We need the rotor shaft of an encoder that slides over a machine's 8 mm h7 shaft, which may run right through, and grips it. Take z from the housing's front face, positive to the rear.

- The machine's face is at z −7.5. The grip must be reached from the side between there and z −0.2, inside an 18 mm hole in a bracket.
- Two bearings, 15 bore, inner rings 17.2 outside, at z 1.3 to 6.3 and 7.5 to 12.5. The front one goes on last, from the front, and is pushed forwards with 20 N.
- A glass disc, 11.4 bore, rests with its front face at z 15.7. A fixed board and mask come in to radius 9.1 just ahead of it.
- A fixed sleeve, 11.5 bore, ends at z 30.5; a cover with a 10.6 hole spans z 31 to 32. Keep dust out there without rubbing.

Loads at the grip: 19.6 N radial, 9.8 N axial. Drag is 0.01 N m at most. 50,000 a year.

Free-cutting brass C360 suits a part that is all turning, reaming and tapping, and it needs no plating. Bore, journal and bearing shoulder are cut in one chucking, so the bearings run true to the machine's shaft.

The bore is 8 H7 from end to end. The nose is 14.95, just under the 14.98 journal, so the front bearing slides over it. Its wall of 3.5 takes two M3 × 3 set screws, 90° apart at z −3.5, sunk below the surface. Each presses with roughly 250 N, far more than the drag needs.

A 17.2 collar from z 12.5 to 15.7 stops the rear inner ring and carries the disc on its back face, at least 0.5 clear of the board and mask. A groove 14.3 across and 1.1 wide takes the ring that holds the front bearing against its 20 N.

The 11 mm tail runs in the sleeve with at least 0.25 a side. At z 30.5 it steps down to 10, so the cover's edge overlaps the step by 0.2 and forms a labyrinth.

The model, in CadQuery:

```python
"""Hollow shaft."""

from math import cos, radians, sin
import cadquery as cq

HOUSING_L = 32
LEAD_IN = 0.3
COVER_T = 1
BEARING_BORE = 15
BEARING_W = 5
JOURNAL_D = BEARING_BORE - 0.02
SHAFT_RING_Z = 0.3
SHAFT_RING_T, SHAFT_GROOVE_D, SHAFT_GROOVE_W = 1, 14.3, 1.1  # a DIN 471 groove
BORE_RING_T = 0.5
WAVE_H = 0.7
FRONT_Z = SHAFT_RING_Z + SHAFT_RING_T
BORE_RING_Z = FRONT_Z + BEARING_W + WAVE_H
REAR_Z = BORE_RING_Z + BORE_RING_T
LIP_Z = REAR_Z + BEARING_W
BORE_D = 8  # ISO 286 H7, for the machine's shaft
NOSE_D, NOSE_L, NOSE_CHAMFER = BEARING_BORE - 0.05, 6.5, 0.5
SET_SCREW_Z = -3.5
SET_SCREW_ANGLES = (135, 225)
SET_SINK_D = 3.5
COLLAR_D, TAIL_D = 17.2, 11
END_D = 10
END_Z = HOUSING_L - COVER_T - 0.5
MASK_Z = 15
MASK_T = 0.5
AIR_GAP = 0.2
DISC_Z = MASK_Z + MASK_T + AIR_GAP


def polar(r, angle):
    return r * cos(radians(angle)), r * sin(radians(angle))


def radial(r, angle, z):
    """A plane whose z points away from the axis, and whose x points to the rear."""
    return cq.Plane(origin=(*polar(r, angle), z), xDir=(0, 0, 1), normal=(*polar(1, angle), 0))


profile = [
    (BORE_D / 2 + LEAD_IN, -NOSE_L),
    (NOSE_D / 2 - NOSE_CHAMFER, -NOSE_L),
    (NOSE_D / 2, -NOSE_L + NOSE_CHAMFER),
    (NOSE_D / 2, SHAFT_RING_Z),
    (SHAFT_GROOVE_D / 2, SHAFT_RING_Z),
    (SHAFT_GROOVE_D / 2, SHAFT_RING_Z + SHAFT_GROOVE_W),
    (JOURNAL_D / 2, SHAFT_RING_Z + SHAFT_GROOVE_W),
    (JOURNAL_D / 2, LIP_Z),
    (COLLAR_D / 2, LIP_Z),
    (COLLAR_D / 2, DISC_Z),
    (TAIL_D / 2, DISC_Z),
    (TAIL_D / 2, END_Z),
    (END_D / 2, END_Z),
    (END_D / 2, HOUSING_L - LEAD_IN),
    (END_D / 2 - LEAD_IN, HOUSING_L),
    (BORE_D / 2 + LEAD_IN, HOUSING_L),
    (BORE_D / 2, HOUSING_L - LEAD_IN),
    (BORE_D / 2, -NOSE_L + LEAD_IN),
]
shaft = cq.Workplane("XZ").polyline(profile).close().revolve(360, (0, 0), (0, 1))

for a in SET_SCREW_ANGLES:
    shaft = (
        shaft.copyWorkplane(cq.Workplane(radial(NOSE_D / 2, a, SET_SCREW_Z)))
        .pushPoints([(0, 0)])
        .cskHole(3, SET_SINK_D, 90, depth=4.5)  # M3
    )

result = shaft
```
